- Covers the middle of a handlebar shaft from above and carries the horn button. 200 a year.
- Datum: the shaft's axis, at mid-length.
- A steel wall stands 70 ahead, with two M5 screws 62 to each side, 10 above the axis.
- A throttle sensor, 54 across, sits on the shaft; its arm runs from the axis to the wall, up to 36 high and 28 to each side.
- Two ribs, 8 thick, 120 to each side, run from the wall past the shaft, up to 28 high.
- Turning grips: noses 24 across, flanges from 151 out.
- A lower shell meets it at the axis's height. Its M4 screws come from below at 100 out, 40 ahead, and 70 out, 62 behind, on each side.
- Horn button: hole 22.3, on top, 10 behind the axis; it reaches 26 down and needs a nut.
- Hands and knees knock it; the grips' loads pass it by.

A rounded shell with bosses, feet and a button seat is many pieces in sheet but one in a mould. ABS takes knocks, and the shell is small enough for a modest tool.

The wall is 3 mm, with 2° of draft, and everything opens toward the parting plane at the shaft's axis: the gaps for ribs and sensor, and the half-round ends with 1 mm round the grips' noses. So the tool needs no slides. Only the two 5.5 holes in the feet lie across the pull, and these are drilled afterwards.

Four hollow bosses take M4 threaded inserts, because screws straight into ABS wear out when the cover comes off often. They are 5.6 mm inside over their first 10 mm, as usual M4 inserts need; a hole of 5 would be 0.6 too tight. That leaves 2 mm of boss around the hole. The button's seat lies 64 above the axis. The button then ends at 38, which is 11 over the sensor's 27 mm radius, with room for its leads. The sensor's arm sets this height: its top is at 36, and the button, 20 across at its end, begins right where the arm stops. A seat at 62 would leave no gap there; at 64 the button ends 2 over the arm, and its hole stays 10 behind the axis. The seat is 7.5 thick, so that the nut doesn't bow it, and with the 6 mm nut takes 13.5 of the button's 16 mm of thread.

CAD program (build123d, mm):

```python
"""Upper pod."""

import math
from build123d import *

SIDES = (-1, 1)
FORE = (0, -1, 0)
LEFT = (1, 0, 0)
CUT = Mode.SUBTRACT
CLEAR = {3: 3.4, 4: 4.5, 5: 5.5, 6: 6.6, 8: 9, 10: 11, 12: 13.5, 16: 17.5}
THROUGH = 1800


def sin(angle):
    return math.sin(math.radians(angle))


def tan(angle):
    return math.tan(math.radians(angle))


def both(half):
    """The corners of the +x half, followed by their mirror images."""
    return [*half, *[(-c[0], *c[1:]) for c in reversed(half) if c[0]]]


def trace(corners):
    """A closed wire through corners (x, y); a third number rounds the corner, or chamfers it if negative."""
    points, turns, edges = [Vector(*c[:2]) for c in corners], [], []
    for k, (p, corner) in enumerate(zip(points, corners)):
        r = corner[2] if len(corner) > 2 else 0
        a, b = (points[k - 1] - p).normalized(), (points[(k + 1) % len(points)] - p).normalized()
        half = a.get_angle(b) / 2
        reach = r / tan(half) if r > 0 else -r
        turns.append((p + a * reach, p + (a + b).normalized() * (r / sin(half) - r) if r > 0 else None, p + b * reach))
    for (start, middle, end), following in zip(turns, turns[1:] + turns[:1]):
        if middle is not None:
            edges.append(Edge.make_three_point_arc(start, middle, end))
        elif start != end:
            edges.append(Edge.make_line(start, end))
        if end != following[0]:
            edges.append(Edge.make_line(end, following[0]))
    return Wire(edges)


def holes(d, spots, on=Plane.XY, depth=THROUGH):
    with Locations(on), Locations(*spots):
        Hole(d / 2, depth)


def turned(profile, on=Plane.XY, mode=Mode.ADD):
    """Revolves corners (radius, height) about the plane's normal."""
    add(on.location * Solid.revolve(Plane.XZ * Face(trace(profile)), 360, Axis.Z), mode=mode)


def post(d, z0, z1, at=(0, 0), on=Plane.XY, mode=Mode.ADD):
    with Locations(on), Locations((*at, (z0 + z1) / 2)):
        Cylinder(d / 2, z1 - z0, mode=mode)


ESTOP_D = 22.3  # IEC 60947-5-1 panel hole
LID_REAR = 80
GRIP_Y = 150
POD_X, POD_WALL, POD_FRONT = 149, 3, LID_REAR - GRIP_Y
POD_ROWS = [(0, -66, 100, 60, 14, 56), (60, -66, 96, 59, 16, 55), (112, -60, 76, 53, 30, 50), (POD_X, -46, 48, 44, 42, 42)]  # x, front, rear, half height, front and rear radius
POD_SCREWS, POD_MOUNTS, HORN_BUTTON = both([(100, -40), (70, 62)]), [(-62, 10), (62, 10)], (0, 10)
DRAFT = 2
HORN_SEAT = 64  # the button reaches 26 down, and so ends 2 over the throttle sensor's arm
RIB_X, RIB_T, RIB_H, GRIP_NOSE = 120, 8, 28, 24  # the shaft's inner bearings, which also take the grips' thrust


def pod_body(wall=0):
    """The upper half of the pod's outside, or with wall the room in it."""
    rows, low, end = [(-r[0], *r[1:]) for r in POD_ROWS[:0:-1]] + POD_ROWS, -wall / 3, POD_X - wall
    sections = []
    for x, front, rear, half, near, far in rows:
        lean = wall + half * tan(DRAFT)
        sections.append(Plane.YZ.offset(x) * trace([(front + wall, low), (rear - wall, low), (rear - lean, half - wall, far - wall), (front + lean, half - wall, near - wall)]))
    with BuildPart() as body:
        add(Solid.make_loft(sections))
        extrude(Plane.XZ * Face(trace(both([(end - 0.1 + 10 * tan(DRAFT), -10), (end - 0.1 - 70 * tan(DRAFT), 70)]))), 120, both=True, mode=Mode.INTERSECT)
    return body.part


def pillar(d, z0, z1, at, mode=Mode.ADD):
    """A moulded boss or core pin, d across at z0, that widens toward z1."""
    turned([(0, z0), (d / 2, z0), (d / 2 + abs(z1 - z0) * tan(DRAFT / 2), z1), (0, z1)], Plane(at), mode)


def drafted(w, y0, y1, z0, z1, x=0, mode=Mode.ADD):
    extrude(Plane.XY.offset(z0) * Face(trace([(x - w / 2, y0), (x + w / 2, y0), (x + w / 2, y1), (x - w / 2, y1)])), abs(z1 - z0), (0, 0, z1 - z0), taper=0.6, mode=mode)


def upper_pod_outside():
    with BuildPart() as outside:
        add(pod_body())
        for x, z in POD_MOUNTS:
            drafted(28, POD_FRONT, POD_FRONT + 8, 0, z + 13, x)
        pillar(34, HORN_SEAT, 56, HORN_BUTTON)
    return outside.part


def upper_pod_room():
    with BuildPart() as room:
        add(pod_body(POD_WALL))
        for spot in POD_SCREWS:
            turned([(2.8, 0), (4.8, 0), (4.8 + 62 * tan(DRAFT / 3), 62), (2.8 - 52 * tan(DRAFT / 3), 62), (2.8, 10)], Plane(spot), CUT)  # 5.6 across for an M4 threaded insert
        for x, z in POD_MOUNTS:
            drafted(22, POD_FRONT + POD_WALL, POD_FRONT + 12, -1, z + 10, x)
        pillar(36, HORN_SEAT - 7.5, 62, HORN_BUTTON, CUT)
        pillar(ESTOP_D, HORN_SEAT + 0.5, 50, HORN_BUTTON)
        drafted(68, POD_FRONT - 5, POD_FRONT + 18, -1, 42)  # round the throttle
        for s in SIDES:
            drafted(RIB_T + 3, POD_FRONT - 5, POD_FRONT + 32, -1, RIB_H + 2, s * RIB_X)
        post(GRIP_NOSE + 2, -POD_X - 1, POD_X + 1, on=Plane.YZ)
    return room.part


with BuildPart() as pod:
    add(upper_pod_outside())
    add(upper_pod_room(), mode=CUT)
    holes(CLEAR[5], POD_MOUNTS, Plane((0, POD_FRONT, 0), LEFT, FORE), 2 * POD_WALL)

result = pod.part
```
